- Holds 30 g of dust in a robot vacuum and takes in air from the floor over a strip at least 65 mm wide.
- Datum: floor z = 0, body centre, x forward. Robot underside z 5, rim radius 115.
- Slides along y in a channel 53.6 wide, roof z 21, end wall y = 62, open at -y. Pulled by fingertips from below, about 5 N.
- Rides on ledges at y = -84, -42 and 40: tops z 7, inner edges x = ±24.6.
- Lid: 1.5 mm flange, top at z 20.5. Four barbs, 8 long, reach x = ±25.3 at z 17, y = -66 and 26. A thumb lifts it at the inner end.
- Filter: Ø44 at centre, underside z 18.5.
- Rubber flap, 78 × 11.8, bends at x 16.5, z 14.5, at 45°; it shuts the inlet when the fan stops.
- Wiper lip, 86 long and 1.5 thick, at x 7.9.
- 100,000 a year; at most two mould slides.

Width is set by the channel: 53 mm leaves 0.3 mm a side. Moulded ABS with 1.6 mm walls and a 1.5 mm floor is stiff enough for 30 g.

The inlet is a 76 × 6 mm slot at x = 14, flared by 1 mm at the floor. A throat rises round it. Its mouth is cut at 45° to seat the flap, which keeps dust from running back; the throat alone can't, as its rear edge stands only 2.7 mm above the tray's floor. The lip's slot lies right behind.

Rebates along both sides ride on the ledges with 0.3 mm of side play. They ramp up by 1.4 mm over the last 7 mm, so a tray offered up low still finds its way in.

The rim is 1.5 mm lower where the lid lies, except at the end that shows. Four side windows catch the barbs, and they are the only features that need slides, one per side. A hollow of 26 × 10 mm, 4.5 mm deep, gives the fingers a grip from below. A 14 mm notch at the inner end lets the thumb under the lid.

CAD program (CadQuery, mm):

```python
"""Drawer tray."""

from math import radians, tan
import cadquery as cq

BODY_R = 115
UNDER_Z = 5  # floor clearance
WALL = 2
THIN = 1.6  # wall of the inner mouldings
RIB = 1.2
DRAFT = 0.6
FLOOR_Z = UNDER_Z + WALL
DRAWER_W, DRAWER_TOP_Z = 53, 20.5
DRAWER_END_Y = 62
DRAWER_CORNER_R = 4
TRAY_FLOOR = 1.5
DRAWER_PLAY = 0.3
LEDGE_X = 24.6
RAMP_L, RAMP_H = 7, 1.4  # on each ledge and on the drawer's nose
REBATE_X, REBATE_START_Y = LEDGE_X - DRAWER_PLAY, -100
GRIP_Y, GRIP_W, GRIP_L, GRIP_DEEP = -101, 26, 10, 4.5  # finger hollow under the drawer
SLOT_X, SLOT_L, SLOT_W, SLOT_FLARE = 14, 76, 6, 1  # floor slot
THROAT_Z, THROAT_LEAN, THROAT_FRONT = 16.8, 3, 2.3
FLAP_SLOPE = 45
FLAP_W = 11.8
FLAP_ROOT = (16.5, 0, 14.5)  # the throat's upper edge, where the flap bends
SCRAPER_X = 7.9
SCRAPER_L = 86
SCRAPER_T = 1.5
LID_T = 1.5
LID_Z = DRAWER_TOP_Z - LID_T
BARB_YS = (-66, 26)
BARB_L = 8
BARB_Z = 16.8
THUMB_W = 14
CATCH_X = 7
SIDES = (-1, 1)


def lean(height, angle=DRAFT):
    return abs(height) * tan(radians(angle))


def drafted(sketch, root, tip, angle=DRAFT):
    """A prism of the sketch from height root to height tip, narrowing toward the tip."""
    solid = cq.Workplane("XY").placeSketch(sketch).extrude(abs(tip - root), taper=angle)
    if tip < root:
        solid = solid.mirror("XY")
    return solid.translate((0, 0, root))


def block(length, width, root, tip, radius=0, angle=DRAFT):
    """A drafted block, length along x and width along y at its root."""
    plan = cq.Sketch().rect(length, width)
    if radius:
        plan = plan.vertices().fillet(radius).reset()
    return drafted(plan, root, tip, angle)


def drawer_plan(inset, corner=0.8):
    return (
        cq.Sketch()
        .push([(0, DRAWER_END_Y - inset - BODY_R)])
        .rect(DRAWER_W - 2 * inset, 2 * BODY_R)
        .reset()
        .circle(BODY_R - inset, mode="i")
        .reset()
        .vertices(">Y")
        .fillet(max(DRAWER_CORNER_R - inset, corner))
        .reset()
        .vertices("<Y")
        .fillet(corner)
        .reset()
    )


def nose_ramp(z, width):
    """A wedge that rises from height z toward the drawer's end, centred on x."""
    return (
        cq.Workplane("YZ")
        .polyline([(DRAWER_END_Y - RAMP_L, z), (DRAWER_END_Y, z), (DRAWER_END_Y, z + RAMP_H)])
        .close()
        .extrude(width / 2, both=True)
    )


def barb_windows():
    """The openings in the tray's walls for the barbs of the lid."""
    return (
        cq.Workplane("XY", origin=(0, 0, BARB_Z - 0.2))
        .pushPoints([(side * (DRAWER_W - THIN) / 2, y) for side in SIDES for y in BARB_YS])
        .box(THIN + 1, BARB_L + 1, 2)
    )


def lid_seat():
    """The tray's rim is lower by the lid's thickness, but for the end that shows."""
    return drafted(cq.Sketch().circle(BODY_R - THIN + lean(LID_T)), DRAWER_TOP_Z, LID_Z)


def thumb_notch():
    return block(THUMB_W, 2 * THIN, DRAWER_TOP_Z, BARB_Z).translate((CATCH_X, DRAWER_END_Y - THIN / 2, 0))


def over_flap_seat():
    """All that lies over the sloping mouth of the throat."""
    return (
        cq.Workplane("XY")
        .box(3 * FLAP_W, 2 * SLOT_L, FLAP_W, centered=(True, True, False))
        .rotate((0, 0, 0), (0, 1, 0), -FLAP_SLOPE)
        .translate(FLAP_ROOT)
    )


def throat():
    """The wall round the floor slot; its mouth slopes toward the rear, away from the filter."""
    return (
        block(RIB + SLOT_W + THROAT_FRONT, SLOT_L + 2 * THIN, UNDER_Z + TRAY_FLOOR, THROAT_Z, 1)
        .translate((SLOT_X + (THROAT_FRONT - RIB) / 2, 0, 0))
        .cut(over_flap_seat())
    )


floor, inner_x, shelf = UNDER_Z + TRAY_FLOOR, DRAWER_W / 2 - THIN, FLOOR_Z + TRAY_FLOOR
tray = (
    drafted(drawer_plan(0), DRAWER_TOP_Z, UNDER_Z)
    .faces("<Z")
    .edges()
    .fillet(0.6)
    .cut(drafted(drawer_plan(THIN), DRAWER_TOP_Z, floor))
    .cut(lid_seat())
)

# Rebates that run on the base's ledges, with a lead-in at the nose
run = DRAWER_END_Y - REBATE_START_Y
rail_limit = drafted(drawer_plan(THIN / 2), DRAWER_TOP_Z, UNDER_Z)
for side in SIDES:
    rail = (
        block(2.8, run + 0.6, floor, shelf)
        .translate((side * (inner_x - 0.7), REBATE_START_Y + run / 2 - 1.5, 0))
        .union(nose_ramp(shelf, 2.4).translate((side * (inner_x - 0.6), 0, 0)))
        .intersect(rail_limit)
    )
    tray = tray.union(rail)
for side in SIDES:
    tray = tray.cut(
        block(4, run + 2, UNDER_Z, FLOOR_Z).translate((side * (REBATE_X + 2), REBATE_START_Y + run / 2 + 1, 0))
    ).cut(nose_ramp(FLOOR_Z, 3.8).translate((side * (REBATE_X + 2), 0, 0)))

# Floor slot with a flared mouth and a raised throat, and the lip's slot right behind it
tray = (
    tray.union(throat())
    .cut(block(SLOT_W, SLOT_L, UNDER_Z, THROAT_Z, 1.5, THROAT_LEAN).translate((SLOT_X, 0, 0)))
    .cut(
        block(SLOT_W + 2 * SLOT_FLARE, SLOT_L + 2 * SLOT_FLARE, UNDER_Z, floor, 1.5 + SLOT_FLARE, 45)
        .translate((SLOT_X, 0, 0))
    )
    .cut(block(SCRAPER_T + 0.2, SCRAPER_L + 0.4, floor, UNDER_Z).translate((SCRAPER_X, 0, 0)))
)

# Finger hollow
tray = tray.union(
    block(GRIP_W + 2 * THIN - 0.4, GRIP_L + 2 * THIN - 0.4, floor, UNDER_Z + GRIP_DEEP + TRAY_FLOOR, 4.5, 8)
    .translate((0, GRIP_Y, 0))
).cut(block(GRIP_W, GRIP_L, UNDER_Z, UNDER_Z + GRIP_DEEP, 3, 8).translate((0, GRIP_Y, 0)))

# Windows and a thumb notch for the lid
tray = tray.cut(barb_windows()).cut(thumb_notch())

result = tray
```
